- Closes the output end of a small brushless motor, carries its front bearing and mounts it on a housing.
- Datum: mounting face z = 0, z into the motor.
- Housing: a slot 25.2 mm wide and 28.2 long guides the motor, in a wall 3 mm thick. The motor slides 3 mm along it to tension the belt. Four M5 × 10 screws come through it on radius 22.5, at 65, 115, 245 and 295°.
- Tube: 62 mm outside, starting at z 4. Its bore is 59 as far as z 9 and 58 behind that.
- Three M4 tie screws arrive from the rear on radius 26, at 30, 150 and 270°.
- Bearing: 22 mm outside, 7 wide, from z 3.8. The 8 mm shaft has a circlip in front of it that needs 17 mm diameter.
- Windings start at z 12, outside radius 17.5.
- Load: a belt pulls the shaft with 130 N, 15.5 mm outside the face; the bearing 112 mm behind takes the rest.
- Number: 6,000 a year.

The bearing takes 130 × (1 + 22.8 / 112) = 156 N, so strength is easy. What matters is that bearing, tube and spigot share one axis. I die cast the shield in A380 and turn those faces; bosses cost nothing extra in the die.

- The spigot is 24.95 mm and 2.4 high, so it stays inside the 3 mm wall.
- The register is 58.97 mm over 4 mm, a close fit in the tube.
- The bearing seat is 22.02 mm, for an outer ring bonded in place. In front of it a 17 mm recess clears the circlip.
- The plate is only 3 mm thick, too little for threads. Seven lugs rise to z 8.5, which gives full thread for the 7 mm that each M5 screw reaches in. They stay 3.5 mm below the windings.
- Lugs up to z 10 would be too tall for the tube: past z 9 their cast outer faces would clear its 58 mm bore by only 0.08 mm, less than casting and tube vary. At z 8.5 they end 0.5 mm before the bore narrows. That leaves 6.7 mm of thread for the M4 screws, which end at z 1.8.
- The lugs run out into the register ring, so screw loads reach the tube directly. Cast walls inside have 3° of draft.

The model, in FreeCAD:

```python
"""Front shield. With stock: the raw casting, its threads cored small."""

import math
import FreeCAD as App
import Part
from FreeCAD import Vector

LEAD_IN = 0.4  # chamfer of the bearing seat, spigot and register
DRAFT = 0.6
B608 = (8, 22, 7, 12.5, 4)
H7 = 0.02
MOTOR_D = 62
RIM_H = 4
RIM_R = 0.6
SPIGOT_D, SPIGOT_H, CENTRE_HOLE_D = 25, 2.4, 12.5
TUBE_BORE = 59
REGISTER_L = 4
TIE_R, TIE_ANGLES = 26, (30, 150, 270)
TIE_D = 4
PLATE_T, RING_T, CAST_DRAFT, CAST_R = 3, 2.8, 3, 0.9
HUB_D, HUB_H, SEAT_Z, CLIP_ROOM_D, CLIP_ROOM_Z = 27.5, 12.5, 3.8, 17, 1
MOUNT_R = 22.5
MOUNT_D = 5
LUG_H = 8.5  # ends before the tube's bore narrows at z 9
MOUNT_ANGLES = (65, 115, 245, 295)  # a driver passes the belt to each


def polar(radius, angle):
    return radius * math.cos(math.radians(angle)), radius * math.sin(math.radians(angle))


def lean(height, angle=DRAFT):
    return height * math.tan(math.radians(angle))


def section(points, radii=None):
    """A half section (r, z) to revolve about z; radii: {corner's index: radius}."""
    radii = radii or {}
    corners = [Vector(r, 0, z) for r, z in points]
    arcs, ends = [], []
    for i, corner in enumerate(corners):
        if i not in radii:
            ends.append((corner, corner))
            arcs.append(None)
            continue
        radius = radii[i]
        before = (corners[i - 1] - corner).normalize()
        after = (corners[(i + 1) % len(corners)] - corner).normalize()
        half = before.getAngle(after) / 2
        reach = radius / math.tan(half)
        start, end = corner + before * reach, corner + after * reach
        middle = corner + (before + after).normalize() * (radius / math.sin(half) - radius)
        ends.append((start, end))
        arcs.append(Part.Arc(start, middle, end).toShape())
    edges = []
    for i, arc in enumerate(arcs):
        if arc:
            edges.append(arc)
        edges.append(Part.LineSegment(ends[i][1], ends[(i + 1) % len(ends)][0]).toShape())
    return Part.Face(Part.Wire(edges))


SHIELD_REGISTER_D, SHIELD_SPIGOT_D = TUBE_BORE - 0.03, SPIGOT_D - 0.05
RING_TOP = RIM_H + REGISTER_L
SHIELD_SEAT_D = B608[1] + H7  # the bearing is bonded in it


def shield_section(stock=0.0, face_stock=0.0, cast_face=True):
    """Half section of an end shield; stock lies on the tube's register and the bearing seat, face_stock on the outer face and spigot."""
    hole, spigot, rim, register, seat = CENTRE_HOLE_D / 2, SHIELD_SPIGOT_D / 2, MOTOR_D / 2, SHIELD_REGISTER_D / 2, SHIELD_SEAT_D / 2
    ring, hub, room = register - RING_T, HUB_D / 2, CLIP_ROOM_D / 2
    if face_stock:
        outside = [(spigot + face_stock, -SPIGOT_H), (spigot + face_stock + 0.1, -face_stock), (rim - 0.15, -face_stock)]
    else:
        outside = [(spigot - LEAD_IN, -SPIGOT_H), (spigot, LEAD_IN - SPIGOT_H), (spigot, 0), (rim - 0.15, 0)]
    if stock:
        joint = [(rim, RIM_H + stock), (register + stock + 0.2, RIM_H + stock), (register + stock, RING_TOP)]
        bore = [(seat - stock, HUB_H), (seat - stock - lean(HUB_H - SEAT_Z, CAST_DRAFT), SEAT_Z + stock), (room + 0.1, SEAT_Z + stock)]
    else:
        joint = [(rim, RIM_H), (register, RIM_H), (register, RING_TOP - LEAD_IN), (register - LEAD_IN, RING_TOP)]
        bore = [(seat + LEAD_IN, HUB_H), (seat, HUB_H - LEAD_IN), (seat, SEAT_Z), (room + 0.1, SEAT_Z)]
    inside = [(ring + lean(RING_TOP - PLATE_T, CAST_DRAFT), RING_TOP), (ring, PLATE_T), (hub + lean(HUB_H - PLATE_T, CAST_DRAFT), PLATE_T), (hub, HUB_H)]
    points = [(hole, -SPIGOT_H), *outside, *joint, *inside, *bore, (room - 0.1, CLIP_ROOM_Z), (hole + 0.2, CLIP_ROOM_Z)]
    radii = {points.index(outside[-1]): RIM_R, points.index(inside[1]): CAST_R, points.index(inside[2]): CAST_R, len(points) - 2: CAST_R}
    if cast_face:
        radii[points.index(outside[-2])] = RIM_R
    return section(points, radii)


def slot(spots, radius, z):
    """Outline of a slot at height z, its round ends centred on the two spots."""
    a, b = [Vector(x, y, z) for x, y in spots]
    along = (b - a).normalize() * radius
    side = Vector(-along.y, along.x, 0)
    return Part.Wire([
        Part.LineSegment(a - side, b - side).toShape(),
        Part.Arc(b - side, b + along, b + side).toShape(),
        Part.LineSegment(b + side, a + side).toShape(),
        Part.Arc(a + side, a - along, a - side).toShape(),
    ])


def lug(spots, diameter, height):
    """A drafted boss on a shield's inside that runs from the first spot out into the register ring."""
    foot = diameter / 2 + lean(height - PLATE_T, CAST_DRAFT)
    top = foot - lean(height - PLATE_T + 0.5, CAST_DRAFT)
    boss = Part.makeLoft([slot(spots, foot, PLATE_T - 0.5), slot(spots, top, height)], True, True)
    limit = SHIELD_REGISTER_D / 2 - LEAD_IN - 0.1
    room = section([(HUB_D / 2 - 1, 0), (limit, 0), (limit, RING_TOP), (limit - 0.2, LUG_H + 1), (HUB_D / 2 - 1, LUG_H + 1)])
    return boss.common(room.revolve(Vector(0, 0, 0), Vector(0, 0, 1), 360))


stock = 0.0

# the revolved faces' seam lies under a lug
profile = shield_section(stock, stock, cast_face=stock > 0).rotated(Vector(0, 0, 0), Vector(0, 0, 1), TIE_ANGLES[0])
shield = profile.revolve(Vector(0, 0, 0), Vector(0, 0, 1), 360)

lugs = []
for angle in MOUNT_ANGLES:
    lugs.append(lug([polar(MOUNT_R, angle), polar(TIE_R + 2, angle)], MOUNT_D + 3.6, LUG_H))
for angle in TIE_ANGLES:
    lugs.append(lug([polar(TIE_R, angle), polar(TIE_R + 2, angle)], TIE_D + 3.6, LUG_H))
shield = shield.multiFuse(lugs).removeSplitter()

for radius, angles, thread in ((MOUNT_R, MOUNT_ANGLES, MOUNT_D), (TIE_R, TIE_ANGLES, TIE_D)):
    for angle in angles:
        base = Vector(*polar(radius, angle), -stock)
        if stock:
            hole = Part.makeCone(0.32 * thread, 0.4 * thread, LUG_H + stock, base)
        else:
            hole = Part.makeCylinder(thread / 2, LUG_H, base)
        shield = shield.cut(hole)

result = shield.removeSplitter()
Part.show(result)
```
